- Thin plastic wing skins, 0.7 mm thick, buckle when the sun warms them. This part holds them flat over the inner third of each wing.
- It is glued along the skin's inside, roughly along the span.
- Ribs stand at y 142 to 145, 395 to 398 and 650 to 653. The part lies between the first and the last, and may pass through a notch in the middle one.
- Each one supports a strip of skin up to 39 mm wide, which may be pressed at 3 MPa along the span.
- It must take epoxy and stay light.
- A wing needs 12 and an aircraft 24, so 1,920 are made a year.

With 1,920 a year, this should be the simplest stick that is stiff enough. I saw it from planed spruce, which is light for its stiffness and glues well, and varnish it except where it is glued to the skin and the middle rib: epoxy on varnish holds only as well as the varnish.

The strip of skin pushes with 3 MPa x 0.7 x 39 mm = 82 N. The longest free length between ribs is 252 mm. A section 3 mm wide and 6 mm high has 54 mm⁴. With 10 GPa for spruce, it buckles at π² x 10,000 x 54/252² = 84 N, as long as the skin holds its ends at the ribs. Laid flat, the same stick would bear only 21 N, so it stands on edge.

The length is 503 mm. That leaves 1 mm at each end between the outer ribs, so it drops in without trimming. It runs through the middle rib in one piece, which keeps it straight and halves the number of parts. The section is constant, so one saw setting makes them all.

The part in build123d (millimetres):

```python
"""Inner stringer. Keeps a skin from buckling between the ribs. z runs outboard along it, from its inner end at the wing's y 146."""

from build123d import *

UPPER, LOWER = 1, -1
UP_FROM = (Align.CENTER, Align.CENTER, Align.MIN)
STRINGER = (3, 6)
STRINGERS = {"Inner": ((146,), 503, {UPPER: (0.13, 0.26, 0.5, 0.61, 0.685, 0.85), LOWER: (0.09, 0.175, 0.5, 0.61, 0.685, 0.885)}),
             "Flat": ((146, 400), 248, {UPPER: (), LOWER: (0.275,)}),  # laid on its side
             "Middle": ((701,), 522, {UPPER: (0.675,), LOWER: (0.47, 0.59, 0.675)}),
             "Trailing": ((701,), 338, {UPPER: (0.85,), LOWER: (0.885,)}),
             "Outer": ((701,), 1084, {UPPER: (0.13, 0.26, 0.47, 0.59), LOWER: (0.13, 0.26)}),
             "Tip": ((1307,), 478, {UPPER: (), LOWER: (0.47, 0.59)})}
run = "Inner"

with BuildPart() as stringer:
    Box(*STRINGER, STRINGERS[run][1], align=UP_FROM)

result = stringer.part
```
